The battery box of a pallet truck has a hand notch in the top edge of its front. When the lid is shut, the notch should be closed, by something that travels with the lid.

- The notch is 410 mm wide at the lid's rim and narrows to 324 mm at its floor, 42 mm below, with 20 mm corner radii. The box's sheet is 6 mm thick.
- The lid is 3 mm black ABS. Inside its rim the front wall is flat for about 30 mm upward, leaning 3°.
- The lid hinges at the back, 300 mm away, and opens 41°. Nothing may catch on the way.
- Keep 2 to 5 mm of gap all round, for paint and for a lid that sits slightly off.
- It carries no load beyond a careless hand.
- 200 a year, black, with no visible fixings.

It only has to fill a flat opening, so it is a flat piece: 3 mm black ABS sheet, laser-cut, with no tool to pay for at 200 a year. Being the lid's own plastic, it glues well to the lid and expands with it.

The upper 22 mm is the glued strip, 402 mm wide. It stays below the place where the lid's wall starts to curve, so it lies flat on it. That gives almost 90 cm² of glue.

Below the rim the outline follows the notch: 402 mm wide at the top, 320 at the bottom, 39 mm deep. This leaves 3 mm over the notch's floor and about as much along its slopes. The sloping sides draw away from the notch as soon as the lid lifts. The lower corners have an 18 mm radius to match the notch.

The model, in build123d:

```python
"""Lid lip."""

from functools import cache
from build123d import *

BOX_TOP = 970
BOX_NOTCH = (205, 162, 928)  # hand notch under the lid: half widths, floor
LID_WALL = 3


def outline(*corners):
    """A face through corners (u, v) or (u, v, radius)."""
    with BuildSketch() as s:
        add(Face(Wire.make_polygon([c[:2] for c in corners])))
        for c in corners:
            if len(c) > 2:
                fillet(s.vertices().sort_by_distance((*c[:2], 0))[0], c[2])
    face = s.sketch.face()
    return face if face.normal_at().Z > 0 else -face


def both_sides(*half):
    return outline(*half, *[(-c[0], *c[1:]) for c in half[::-1]])


@cache
def make_lid_lip():
    """Glued inside the lid's rim, it fills the notch."""
    wide, narrow, floor = BOX_NOTCH
    with BuildPart() as p:
        extrude(both_sides((narrow - 2, floor + 3 - BOX_TOP, 18), (wide - 4, 0), (wide - 4, 22, 4)), LID_WALL)
    return p.part


result = make_lid_lip()
```
